- Covers the place where two leads enter a servo motor, presses their seals and grips their jackets.
- Datum: this part's joint plane, z outward, x toward the motor's rear. The motor's pad, about 35 mm wide and reaching from x = -15 to 22.5, lies at z = -0.8, with a gasket of 27 x 34 mm between that must not be crushed further.
- Leads: 6 mm thick, at y = ±4.25 and z = 6.4, leaving toward -x. The one at y = -4.25 carries 220 V. Some users will want them to leave rearward.
- Seals: two rubber blocks at x = -8.8, each 8.9 wide, 10.6 high and 5.5 long, to be squeezed by 0.4 mm.
- Ribs on the pad at x = -4.6 and -0.6 end at z = 4.1. The jackets must be squeezed to 4.6 mm there.
- Wires dive into the pad from x = 1.5 to 10.
- M3 x 12 screws with 0.4 mm toothed washers at (±9, ±12.5), to reach 4.5 mm into the pad. The pad's threads are bare and earthed; the cap is painted.
- Height up to 30 mm; coolant, tugged leads.
- 20,000 a year.

The cap must stand knocks and the pull of the leads, so it is metal. Over a 220 V lead it must then be earthed: the washers' teeth bite through its paint, and the screws join it to the pad. Die-cast in A380, it comes out to size, with 2° of draft and no machining.

The channel inside is 10.2 mm high, which squeezes the 10.6 mm blocks by 0.4. Their chamber has a front wall with a 6.4 mm mouth for each lead, open to the joint so that the cap drops over leads already in place. That wall keeps the blocks in.

Two ribs hang 1.5 mm from the channel's roof, to z = 8.7. Over the pad's ribs at 4.1 that leaves 4.6 mm.

Feet 0.8 mm high round the screws stop the cap at the gasket's proper thickness. The screws' seats are sunk to z = 6.3, so 12 - 6.3 - 0.4 - 0.8 = 4.5 mm reach the pad.

The rear wall is whole and 3.3 mm thick. A thin place in it, to be broken out over the channel's width and 6.5 mm high, would lead the cables backward, but they would then bypass the seals and the ribs. About 45 mm² would stay open to coolant round them, and a tug would go straight to the wires' ends. Users who want the cables rearward turn them back outside the cap, in a bend of about 40 mm radius. It goes to the side, since the brake's socket stands straight in front of the cap.

The model, in build123d:

```python
"""Cable cap."""

from functools import cache
from math import radians, tan
from build123d import *

INNER_DRAFT = 3
CAST_R = 0.5
CLEAR = {2: 2.4, 2.5: 2.9, 3: 3.4, 4: 4.5}
CAP_L = 27
CAP_W = 34
CAP_H = 12.4
CAP_EAVES = 8.4
CAP_RIDGE_W = 14
CAP_DRAFT = 2
CAP_SCREW = (9, 12.5)
CAP_SEAT_H = 6.3
CAP_COUNTERBORE = 6.2
CHANNEL_W, CHANNEL_H, WINDOW, LEAD_MOUTH = 15.4, 10.2, (1.5, 10), 6.4
GROMMET_W = 8.5
GROMMET_L = 5.5
GROMMET_X = -8.8
JAW_X = (-4.6, -0.6)
JAW_T = 2.2
JAW_GAP = 4.6
GASKET_SET = 0.8
CAP_FOOT_D = 5.4
LEAD_H = 6.4
UP = (Align.CENTER, Align.CENTER, Align.MIN)


def lean(height, angle=INNER_DRAFT):
    """What a diameter gains over a drafted wall."""
    return 2 * height * tan(radians(angle))


def inside_corners(part):
    """The sharp hollow edges of a casting or moulding."""
    sides = {}
    for face in part.faces():
        for edge in face.edges():
            normal = face.normal_at(edge.position_at(0.5))
            sides.setdefault(edge, []).append((normal, normal.cross(edge.tangent_at(0.5))))
    return [edge for edge, faces in sides.items() if faces[0][1].dot(faces[-1][0]) > 0.4]


CAP_SCREWS = [(i * CAP_SCREW[0], j * CAP_SCREW[1]) for i, j in ((-1, -1), (1, -1), (1, 1), (-1, 1))]


@cache
def grip_jaws(height, width):
    """Two ribs across both leads. Those on the motor's pad and those in the cap are drawn together by the cap's screws: the cord grip."""
    with BuildPart() as jaws:
        with BuildSketch():
            with Locations(*[(x, 0) for x in JAW_X]):
                RectangleRounded(JAW_T, width, 0.8)
        extrude(amount=height, taper=CAP_DRAFT)
        fillet(jaws.edges().group_by(Axis.Z)[-1], CAST_R)
    return jaws.part


def cap_channel():
    """The way of the leads under the cap: a mouth for each in the wall that holds the grommets in, their chamber, and the cord grip's channel."""
    with BuildPart() as channel:
        for x0, x1, width in ((GROMMET_X, WINDOW[1], CHANNEL_W), (GROMMET_X - GROMMET_L / 2, GROMMET_X + GROMMET_L / 2, 2 * GROMMET_W)):
            with BuildSketch():
                with Locations(((x0 + x1) / 2, 0)):
                    RectangleRounded(x1 - x0 + 0.4, width + 0.4, 1)
            extrude(amount=CHANNEL_H, taper=CAP_DRAFT)
        with BuildSketch(Plane.YZ.offset(GROMMET_X)):
            with Locations(*[(side * GROMMET_W / 2, 0) for side in (-1, 1)]):
                Trapezoid(LEAD_MOUTH + lean(LEAD_H, CAP_DRAFT), LEAD_H, 90 - CAP_DRAFT, align=(Align.CENTER, Align.MIN))
                with Locations((0, LEAD_H)):
                    Circle(LEAD_MOUTH / 2)
        extrude(amount=-CAP_L / 2)
        with Locations(Pos(0, 0, CHANNEL_H) * Rot(180, 0, 0)):
            add(grip_jaws(CHANNEL_H - LEAD_H - JAW_GAP / 2, CAP_W), mode=Mode.SUBTRACT)
    return channel.part


@cache
def cast_cable_cap():
    with BuildPart() as cap:
        with BuildSketch():
            RectangleRounded(CAP_L, CAP_W, 1)
        extrude(amount=CAP_H, taper=CAP_DRAFT)
        with BuildSketch(Plane.YZ):
            Polygon((-CAP_W / 2, 0), (CAP_W / 2, 0), (CAP_W / 2, CAP_EAVES), (CAP_RIDGE_W / 2, CAP_H),
                    (-CAP_RIDGE_W / 2, CAP_H), (-CAP_W / 2, CAP_EAVES), align=None)
        extrude(amount=CAP_L, both=True, mode=Mode.INTERSECT)
        add(cap_channel(), mode=Mode.SUBTRACT)
        fillet(inside_corners(cap.part), CAST_R)
        with Locations(*[(x, y, CAP_SEAT_H) for x, y in CAP_SCREWS]):
            Cone(CAP_COUNTERBORE / 2, (CAP_COUNTERBORE + lean(CAP_H - CAP_SEAT_H)) / 2, CAP_H - CAP_SEAT_H, align=UP, mode=Mode.SUBTRACT)
        # Feet that stop the screws at the gasket's set
        with Locations(*[(x, y, -GASKET_SET) for x, y in CAP_SCREWS]):
            Cone(CAP_FOOT_D / 2, (CAP_FOOT_D + lean(GASKET_SET)) / 2, GASKET_SET, align=UP)
            Cone(CLEAR[3] / 2, (CLEAR[3] + lean(CAP_SEAT_H + GASKET_SET, 2)) / 2, CAP_SEAT_H + GASKET_SET, align=UP, mode=Mode.SUBTRACT)
    return cap.part


result = cast_cable_cap()
```
